- Joins two rod-end bearings in a robot arm's levelling linkage.
- The eyes' centres must stand 620 mm apart.
- Each rod end has a female M20 × 1.5 thread, 33 mm deep, and measures 77 mm from eye centre to its end face. One is right hand, the other left hand; a 10 mm locknut sits against each.
- The cranks at its ends are 250 mm long. A fitter trims the length in place until the tool is level.
- Load: tension or compression up to 9 kN, when a stop is struck.
- Oily dust, indoors.
- Yearly need: 300.

Compression governs a part this slender. A drawn S355 tube, 20 mm outside with a 3 mm wall, has I = 5,968 mm⁴ and buckles at π² × 210,000 × 5,968 / 620² = 32 kN, 3.6 times the load. The weakest section is the thread's root, with about 105 mm² left, and there 9 kN makes 86 MPa.

The outside needs no turning, since M20 is cut straight on the tube. It is sawn to 516 mm, which puts 25 mm of thread into each rod end. The threads are 42 mm long, so the locknut fits and 7 mm remain for trimming.

With opposite hands, one turn changes the length by 3 mm, about 0.7° when the 250 mm cranks stand square to the rod, without taking anything apart. A 5 mm cross hole takes a bar to turn it. The tube is blackened.

The part in FreeCAD (millimetres):

```python
"""Rear rod."""

import FreeCAD as App
import Part
from FreeCAD import Vector

ARM_LENGTH = 620
EYE_REACH = 77

ROD_D = 20
ROD_BORE = 14
ROD_THREAD = 42
ROD_GRIP = 25
ROD_CHAMFER = 1.2
ROD_START = EYE_REACH - ROD_GRIP
ROD_TOMMY_HOLE = Part.makeCylinder(5 / 2, 2 * ROD_D, Vector(0, -ROD_D, ROD_THREAD + 20), Vector(0, 1, 0))  # a bar through it turns the rod to level the tool
REAR_ROD_LENGTH = ARM_LENGTH - 2 * ROD_START
length = REAR_ROD_LENGTH

tube = Part.makeCylinder(ROD_D / 2, length)
tube = tube.makeChamfer(ROD_CHAMFER, [e for e in tube.Edges if isinstance(e.Curve, Part.Circle)])
tube = tube.cut(Part.makeCylinder(ROD_BORE / 2, length))
tube = tube.cut(ROD_TOMMY_HOLE)

result = tube
Part.show(result)
```
